- Job: the lower of two plates that hold a drone's eight arms. The camera gimbal hangs from it.
- Datum: the plate's centre, with arms every 45 degrees.
- Arm clamps stand on top at radii of 70 and 128 mm on each arm's line. Each has two M3 threads, 16.5 mm either side of the line.
- Eight rubber mounts, 15 mm across with M4 threads, sit below at a radius of 100 mm, midway between arms.
- On the centre axis, a 32 mm bearing housing ends 1 mm below the plate. Its 19.5 mm cap already stands above the plate's underside. Both rise up to 7 mm more in a hard landing.
- Worst load: 115 N upward from each rubber mount, on landing.
- Outdoors, dry. 200 a year.

The plate is flat, with holes and no bent features, so I rout it from 2 mm phenolic laminate, which needs no tooling at 200 a year.

The landing load sets the thickness. A mount pushes 115 N into a strip about 45 mm long between neighbouring clamps. Counting only 36 mm of the plate's width there, that gives 54 MPa, against the 100 MPa at which phenolic breaks.

A 40 mm eye lets the bearing housing rise through the plate with 4 mm to spare all round. The outline follows the arms: eight lobes, 46 mm wide, reach 136 mm from the centre and leave 8 mm beyond the centres of the outer screws. Between them the edge draws in.

Slots 18 mm wide run under each arm between its two clamps, where nothing is fixed, and save mass. There are also eight 16 mm holes at a radius of 44 mm. The clamp holes are 3.2 mm and the mount holes 4.3 mm.

The model, in CadQuery:

```python
"""Lower hub plate."""

from math import cos, hypot, radians, sin
import cadquery as cq

THIN = 2
M3_CLEAR = 3.2
M4_CLEAR = 4.3
ARMS = 8
ARM_STEP = 360 / ARMS
BOLT_PITCH = 33
ROOT_CLAMPS = (70, 128)
HUB_R, HUB_LOBE_W, HUB_WAIST_R, HUB_EYE = 136, 46, 126, 40
HUB_WINDOW = (82, 116, 18)  # from, to, width, along each arm
BOBBIN_R = 100
ACCESS_D = 16
BOARD_SPACER_R = 44


def polar(radius, angle):
    return radius * cos(radians(angle)), radius * sin(radians(angle))


def on_arm(x, y, k):
    """A point given along and across arm k."""
    c, s = polar(1, k * ARM_STEP)
    return x * c - y * s, x * s + y * c


def hub_outline():
    corners = []
    for k in range(ARMS):
        for side in (-1, 1):
            corners.append(on_arm(HUB_R, side * HUB_LOBE_W / 2, k))
        corners.append(polar(HUB_WAIST_R, (k + 0.5) * ARM_STEP))
    return corners


def edge_radius(edge):
    """Distance of an upright edge from the hub axis."""
    return hypot(edge.Center().x, edge.Center().y)


clamp_bolts = [
    on_arm(radius, side * BOLT_PITCH / 2, k)
    for radius in ROOT_CLAMPS
    for k in range(ARMS)
    for side in (-1, 1)
]
inner, outer, width = HUB_WINDOW

plate = cq.Workplane("XY").polyline(hub_outline()).close().extrude(THIN)

# waists, then lobe corners
plate = plate.edges("|Z").filter(lambda e: edge_radius(e) < HUB_WAIST_R + 0.5).fillet(30)
plate = plate.edges("|Z").filter(lambda e: edge_radius(e) > HUB_R + 1.5).fillet(6)

plate = (
    plate.faces(">Z")
    .workplane(origin=(0, 0, 0))
    .pushPoints(clamp_bolts)
    .hole(M3_CLEAR)
    .polarArray((inner + outer) / 2, 0, 360, ARMS)
    .slot2D(outer - inner, width)
    .cutThruAll()
    .polarArray(BOBBIN_R, ARM_STEP / 2, 360, ARMS)
    .hole(M4_CLEAR)
    .pushPoints([(0, 0)])
    .hole(HUB_EYE)
    .polarArray(BOARD_SPACER_R, ARM_STEP / 2, 360, ARMS)
    .hole(ACCESS_D)
)

result = plate
```
